Two opposed pistons drive the jaws of an air gripper, each with its own rod; 2,000 are made a year. Millimetres along the cylinder from its middle, jaws closed:

- Cylinder bore 23.81. A 4 mm air port opens at 0 and must stay between the two pistons' seals, O-rings 20.35x1.78.
- The end cap's inner face is at 19.8. The piston moves 12.7 toward it and stops on a 1 mm pad on the rod.
- The cap has an 8 mm hole with two O-rings, 7.65x1.78, which lie 7.33 across inside before the rod enters.
- The rod ends at 32.6 in the jaw, in an 8 mm pocket with flats 6.1 apart and 3 deep. A #8-32 screw reaches 7.7 into it.
- Thrust: 312 N outward, 279 N inward, at 7 bar.
- Other parts guide the jaw; with a long finger the head swings 0.17 and the rod 0.1 sideways.

Head and rod are one piece, turned from 6061-T6 in one chucking so that both seal faces share an axis. The coat is hard anodising, polished on the rod for its seals.

The jaw's guides lead the piston, so it should touch only rubber. The head is 23.41 mm, with 0.2 mm of radial room for its 0.17 mm swing; the rod is 7.75 mm, with 0.125 mm for 0.1.

Less stroke and pad, 6.1 mm remain between the middle and the cap. The head takes 5.2 mm, and 0.9 mm is left for air. Its seal groove starts 2.5 mm from the middle, clear of the port's edge at 2.0.

The rod ends in a 7.2 mm tang with two flats that take the screw's torque. The tang passes inside the O-rings, and a 30 degree cone then opens them. Around the thread about 23 mm² remain, so 312 N makes 14 MPa.

CAD program (FreeCAD, mm):

```python
"""Piston. Z runs toward the jaw from the head's inner face, which lies 0.875 from the cylinder's middle with the jaws closed."""

import math
import FreeCAD as App
import Part
from FreeCAD import Vector

INCH = 25.4
NO_8 = (0.164 * INCH, INCH / 32, 3.4)  # 8-32: major, pitch, drill
GLAND_W = 2.3
SLIDING_GLAND_DEPTH = 1.57
TAP_LEAD = 1.5  # pitches by which a bottoming tap runs past the full thread
DRILL_ANGLE, LEAD_ANGLE = 118, 30  # a drill's point; lead-in on shafts and for press fits
EDGE, MOUTH = 0.2, 0.3  # broken edges; chamfer at a seat's mouth
BORE_D, ROD_BORE_D = 15 / 16 * INCH, 8
PISTON_D, PISTON_T, PISTON_L, PISTON_GROOVE_AT = BORE_D - 0.4, 5.2, 31.7, 2.8
ROD_D = ROD_BORE_D - 0.25
ROD_TANG_D, ROD_TANG_L, ROD_FLAT = 7.2, 2.8, 2.9  # the tang and its flats pass inside the rod seals, and a cone opens these
ROD_HOLE = (NO_8, 8.3, 12, 4.4)  # thread, full, drilled, mouth
PISTON_GROOVE_D = BORE_D - 2 * SLIDING_GLAND_DEPTH
DRILL_POINT = 0.5 / math.tan(math.radians(DRILL_ANGLE / 2))  # times the diameter
LEAD = 1 / math.tan(math.radians(LEAD_ANGLE))  # length of a lead-in, times its width


def half_section(rows):
    """Half the section of a round shape about Z, from rows of (diameter, z)."""
    points = [Vector(d / 2, 0, z) for d, z in rows]
    return Part.Face(Part.makePolygon(points + points[:1]))


def bore(shape, top, rows):
    """Cuts a stepped hole, given as rows of (diameter, depth), down the Z axis from the height top."""
    section = half_section([(0, top)] + [(d, top - depth) for d, depth in rows])
    return shape.cut(section.revolve(Vector(0, 0, 0), Vector(0, 0, 1), 360))


def mouth(d, width):
    return [(d + 2 * width, 0), (d, width)]


def drilled(d, depth):
    return [(d, depth), (0, depth + DRILL_POINT * d)]


def tapped(hole):
    (d, pitch, core), full, drilled_depth, mouth_d = hole
    depth = full + TAP_LEAD * pitch
    return [*mouth(d, (mouth_d - d) / 2), (d, depth), (core, depth), *drilled(core, drilled_depth)]


def groove(d, floor_d, middle, width):
    """Rows of a groove in a round face of diameter d."""
    return [(d, middle - width / 2), (floor_d, middle - width / 2), (floor_d, middle + width / 2), (d, middle + width / 2)]


def piston_rows():
    neck = PISTON_L - ROD_TANG_L
    return [(0, 0), (PISTON_D - 2 * MOUTH, 0), (PISTON_D, MOUTH), *groove(PISTON_D, PISTON_GROOVE_D, PISTON_GROOVE_AT, GLAND_W),
            (PISTON_D, PISTON_T - MOUTH), (PISTON_D - 2 * MOUTH, PISTON_T), (ROD_D, PISTON_T), (ROD_D, neck - (ROD_D - ROD_TANG_D) / 2 * LEAD),
            (ROD_TANG_D, neck), (ROD_TANG_D, PISTON_L - EDGE), (ROD_TANG_D - 2 * EDGE, PISTON_L), (0, PISTON_L)]


piston = half_section(piston_rows()).revolve(Vector(0, 0, 0), Vector(0, 0, 1), 360)
piston = bore(piston, PISTON_L, tapped(ROD_HOLE))
# Two flats take the screw's torque
for y in (ROD_FLAT, -ROD_FLAT - ROD_D):
    piston = piston.cut(Part.makeBox(2 * ROD_D, ROD_D, 2 * ROD_TANG_L, Vector(-ROD_D, y, PISTON_L - ROD_TANG_L)))

result = piston
Part.show(result)
```
